Two servo drives, each feeding a 400 W motor, have to be mounted on an upright steel bulkhead in a closed vehicle body and get rid of their heat. Take the centre of the bulkhead's window, 260 mm wide and 84 high, as origin. Four M5 studs, 12 mm long and with a 6.5 mm collar at the root, stand at ±142 mm across and ±48 mm up. Each drive is 120 wide and 80 high and weighs 0.32 kg; its two M4 × 10 screws pass through 5 mm lugs, 46 mm above and below its middle. Cable grommets limit the width to 320 mm. The drives should come out as a pair, already mounted, for service. Plan for 400 a year.

The mount should spread heat as well as hold 0.64 kg, so it is a flat aluminium plate, 5052-H32, laser-cut and left bare. It measures 304 × 116 mm and covers the window, which lets its back give heat to the air on the other side too. How warm the drives run in the closed body still has to be tested.

Thickness is 6 mm. The M4 × 10 screws reach 5 mm past the lugs, so they get a full 5 mm of thread without poking out behind.

The drives sit side by side with centres at ±68 mm, which leaves 16 mm between them for air and fingers. Their four threads are tapped straight into the plate, and both can be fitted on the bench.

The stud holes are 8 mm, to clear the 6.5 mm collars and allow for welded studs that are slightly off. Four nuts then release the whole unit.

The part in OpenSCAD (millimetres):

```openscad
// Drive plate.

$fn = 96;

WINDOW_R = 3;
STUD_HOLE = 8;
MOUNT_T = 6;
DRIVE_PLATE = [304, 116];
DRIVE_PLATE_STUDS = [for (y = [-142, 142], z = [-48, 48]) [y, z]];
DRIVE_Y = 68;
DRIVE_SCREW = 46;
DRIVE_TAP = 4;
DRIVE_TAPS = [for (y = [-DRIVE_Y, DRIVE_Y], s = [-1, 1]) [y, s * DRIVE_SCREW]];

// Round holes of one diameter at their places.
module holes(d, places) {
    for (p = places)
        translate(p) circle(d = d);
}

module rounded_rectangle(size, r) {
    offset(r = r)
        square([size[0] - 2 * r, size[1] - 2 * r], center = true);
}

linear_extrude(height = MOUNT_T)
    difference() {
        rounded_rectangle(DRIVE_PLATE, WINDOW_R);
        holes(STUD_HOLE, DRIVE_PLATE_STUDS);
        holes(DRIVE_TAP, DRIVE_TAPS);
    }
```
